- Sheet for the rotor core of a ten-pole servo motor. The core is 240 mm long, built as four packs.
- It sits on a steel shaft of 50.04 mm, with no key, and must pass 183.3 Nm.
- Ten arc magnets stand round each pack. They have an inner radius of 44 mm, span 33.5° each, are 2.5 mm thick at the edges, and are glued on and banded.
- The magnets need to be placed evenly without a jig.
- The whole rotor must stay below 170 kg cm²; everything but this core comes to about 67.
- Speed: up to 1,654 rpm.
- 960,000 sheets a year.

Without a key the core has to grip by shrinkage, so the bore is 50.00, ground after bonding: 0.04 tight on the shaft. Packs go on hot. The die punches the sheet at 49.8, which leaves 0.1 a side to grind. A sheet punched at 50.00 would leave nothing: taking 0.02 a side to clean it up would lose the whole grip.

The rim is 88 across, to match the magnets. The gaps between them are 2.5 degrees, or 1.9 mm. In each stands a rib 1.6 wide and 1 high. It places the magnets and stays well below their 2.5 mm edges.

A plain ring of this size would have 97 kg cm², and the rotor 164. Ten holes of 10 mm on a 66 circle take out 16. They lie under the middles of the poles, with 6 mm of iron outside them for the flux that crosses from pole to pole, and 3 mm inside toward the shaft.

The sheet is 0.5 mm M400-50A with bonding varnish, from a progressive die.

CAD program (build123d, mm):

```python
"""Rotor lamination."""

from build123d import *

LAMINA = 0.5
POLES = 10
CORE_D = 88
CORE_BORE = 50  # finished
GRIND_STOCK = 0.1  # a side, ground off the bore once the pack is bonded
POLE_RIB_W, POLE_RIB_H, LIGHT_PCD, LIGHT_D = 1.6, 1, 66, 10

with BuildPart() as lamination:
    with BuildSketch():
        Circle(CORE_D / 2)
        with PolarLocations(CORE_D / 2, POLES, 180 / POLES):
            Rectangle(2 * POLE_RIB_H, POLE_RIB_W)
        with PolarLocations(LIGHT_PCD / 2, POLES):
            Circle(LIGHT_D / 2, mode=Mode.SUBTRACT)
        Circle(CORE_BORE / 2 - GRIND_STOCK, mode=Mode.SUBTRACT)
    extrude(amount=LAMINA)

result = lamination.part
```
